- Hangs a drone's spray boom on its landing gear. Two per boom, 410 mm apart; 800 a year.
- The boom is a level 16 mm tube with a 1.5 mm wall. It carries liquid at 4 bar, so it must not be pierced.
- Each support is an upright 6 mm pin in a rubber bush. The bush is 10.2 mm across where this part fits over it, with a collar 11.8 mm across below. A spring clip closes the pin 8 mm above the collar.
- The user drops the boom on from above, without tools. The pin's distance from the boom is yours to set.
- A filled boom weighs about 0.4 kg, and a hard landing doubles that. The boom overhangs one support, which then takes about 7 N.
- Spray chemicals, and knocks in handling.

At 7 N the part is hardly stressed. What matters is a joint that leaves the boom whole and a shape that survives handling.

So it is a ring bonded round the tube. The bore is 16.3 mm, 0.15 mm all round for adhesive, and the ring is 18 mm long, which gives about 900 mm² of bond. Its wall is 3.35 mm.

A flat lug grows out of the ring and ends in an eye. The lug is 8 mm thick and fills the height between the bush's collar and the clip, so the boom does not rattle. The 10 mm hole is slightly smaller than the bush, which makes the rubber grip. It sits 18 mm from the boom's axis, far enough for the collar to clear the ring by 1.2 mm, and has 4 mm of metal round it. The lower fillet presses about 0.1 mm into the collar's rim, which the rubber takes up.

I mill it from 6061-T6: the ring's profile from one side, the eye from another. Fillets of 3.5 mm join lug and ring, where a knock would bend it.

Then I have it anodised all over, about 10 µm thick, before it is bonded: spray chemicals would pit bare metal and could creep under the adhesive. The coat grows about 5 µm outward, which the 0.15 mm for adhesive and the rubber bush take up.

CAD program (build123d, mm):

```python
"""Boom eye. A ring bonded on the boom, with an eye that drops over the rubber bush of a leg's stud; z runs along the boom, the eye lies toward +x. Anodised before it is bonded."""

from build123d import *

GLUE_GAP = 0.15  # all round each bonded seat, so that raw tube fits at either limit
BOOM_D = 16
EYE_OFFSET = 18
EYE_D = 18
EYE_T = 8
EYE_RING = 23
EYE_HOLE = 10


def eye_outline():
    with BuildSketch() as side:
        Circle(EYE_RING / 2)
        with Locations(((EYE_OFFSET + EYE_D / 2) / 2, 0)):
            Rectangle(EYE_OFFSET + EYE_D / 2, EYE_T)
        fillet([v for v in side.vertices() if 0 < v.X < EYE_RING / 2], 3.5)
        Circle(BOOM_D / 2 + GLUE_GAP, mode=Mode.SUBTRACT)
    return side.sketch


with BuildPart() as eye:
    extrude(eye_outline(), amount=EYE_D / 2, both=True)
    with BuildSketch(Plane.XZ):
        with Locations((EYE_OFFSET + EYE_D / 2, 0)):
            Rectangle(EYE_D, 2 * EYE_D)
        with Locations((EYE_OFFSET, 0)):
            Circle(EYE_D / 2, mode=Mode.SUBTRACT)
            Circle(EYE_HOLE / 2)
    extrude(amount=EYE_T, both=True, mode=Mode.SUBTRACT)

result = eye.part
```
